Background: the bed of a roller table has two long sides of folded sheet. At each end a cross member ties them together, closes the opening and carries the edge of the top cover.

- The sides' inner faces are 890 mm apart.
- Each side has a bottom flange 5 mm thick, turned inward, with a 5 mm inside bend radius. The member stands on these flanges.
- From the flanges' upper faces to the cover's underside it is 145 mm.
- The member's outer face is flush with the bed's end, the datum. The nearest wheel's rim comes to 67 mm from it.
- A fitter of 100 kg may step on the cover's edge.
- It must keep the sides upright and parallel when skids bump on to the bed.
- Quantity: 240 a year. Dust and wash water are usual.

Closing the end and tying the sides call for a full-height web; carrying the cover calls for a flange on top. A channel does all of it in one piece. It is laser-cut from 5 mm S235, folded, and welded between the sides.

It is 890 mm long and 145 mm high, so it fills the space between the bottom flanges and the cover. Both of its flanges turn inward, which leaves a smooth outer face. They are 45 mm wide and stay 22 mm clear of the nearest wheel.

A fitter at mid-span brings 1 kN × 890 / 4 = 0.22 kN·m, little for a channel of this depth. The depth serves the sides instead, since a tall welded joint keeps them upright.

The lower corners are notched, 6 mm in from each end and 10 mm high. Without that the member would ride up on the sides' 5 mm bend radius.

The model, in CadQuery:

```python
"""End member."""

import cadquery as cq

SIDE_X, SIDE_H, SIDE_T, SIDE_R = 450, 150, 5, 5
INSIDE_X = SIDE_X - SIDE_T
END_FLANGE, END_RELIEF = 45, 6
BOTH = (-1, 1)

inside = (
    cq.Workplane("XY", origin=(0, -END_FLANGE, 2 * SIDE_T - SIDE_H))
    .box(2 * INSIDE_X, END_FLANGE - SIDE_T, SIDE_H - 3 * SIDE_T, centered=(True, False, False))
    .edges("|X and >Y")
    .fillet(SIDE_R)
)

# clears the side frames' bends
reliefs = (
    cq.Workplane("XY", origin=(0, 0, SIDE_T - SIDE_H))
    .pushPoints([(s * INSIDE_X, 0) for s in BOTH])
    .box(2 * END_RELIEF, 2 * END_FLANGE, SIDE_T + SIDE_R, centered=(True, True, False))
)

member = (
    cq.Workplane("XY", origin=(0, -END_FLANGE, SIDE_T - SIDE_H))
    .box(2 * INSIDE_X, END_FLANGE, SIDE_H - SIDE_T, centered=(True, False, False))
    .edges("|X and >Y")
    .fillet(SIDE_R + SIDE_T)
    .cut(inside)
    .cut(reliefs)
)

result = member
```
